Choose the motor for a small knife on a robot arm, and define its body. It stands upright in a plastic platform and turns a crank below.

- The crank has 10 mm radius. Cutting takes 17.5 N; with friction, allow 0.25 N m at 60 r/min.
- That cutting force also pushes sideways on the shaft, which is 3 mm thick.
- Supply 12 V, limited to 0.4 A.
- A joint's pin and a hose flange nearby leave a round space 19 mm across. Above the mounting face, 60 mm is free.
- The floor it stands on is 4.5 mm thick and can be drilled from below for a pilot and screws.
- It rides on the arm, so keep it under 80 g.
- One a year.

The need is slow turning with high torque in a 19 mm space, which points to a bought planetary gearmotor. A 16 mm one gives 0.3 N m at 60 r/min from 12 V and 0.3 A, so it has a fifth in hand over 0.25. It weighs 54 g. I ask for ball bearings on the output, good for 80 N, since the crank pushes sideways at every stroke: 0.25 N m on 10 mm makes 25 N with friction, and a jam at 0.4 A about 40 N at mid-stroke. Where the cut ends, 7.5 mm further on, the crank's leverage is down to 6.6 mm, and a jam makes about 60 N.

The body is 16 mm across and 49 long, so plastic remains between it and the joint's pin. A 9 mm pilot, 1.5 mm high, centres it in the floor. Two M2 threads, 13 mm apart and 4.5 deep, take screws from below and stop it from turning. They stand either side of the pilot, within the 16 mm face.

The output shaft leaves through the pilot's centre. Both solder tags are at the back, where the leads can go straight up.

The model, in FreeCAD:

```python
"""Knife motor, drawn upside down: z = 0 is its mounting face, and the output points along +z, which is down on the robot."""

import FreeCAD as App
import Part
from FreeCAD import Vector

KNIFE_MOTOR, KNIFE_MOTOR_PILOT, KNIFE_MOTOR_SCREWS = (16, 49), 9, [(0, -6.5), (0, 6.5)]  # planetary gear motor, its shaft on two ball bearings

d, length = KNIFE_MOTOR

pilot = Part.makeCylinder(KNIFE_MOTOR_PILOT / 2, 1.5)
gearbox = Part.makeCylinder(d / 2, 24, Vector(0, 0, -24))
can = Part.makeCylinder(d / 2 - 0.3, length - 25, Vector(0, 0, 1 - length))
end = Part.makeCone(d / 2 - 1.3, d / 2 - 0.3, 1, Vector(0, 0, -length))
terminals = [Part.makeBox(1.6, 0.4, 2, Vector(-0.8, s * 5 - 0.2, -length - 2)) for s in (-1, 1)]
motor = gearbox.multiFuse([pilot, can, end] + terminals).removeSplitter()

motor = motor.cut(Part.makeCylinder(3.1 / 2, 10, Vector(0, 0, -8)))
for x, y in KNIFE_MOTOR_SCREWS:
    motor = motor.cut(Part.makeCylinder(2 / 2, 4.5, Vector(x, y, -4.5)))

result = motor
Part.show(result)
```
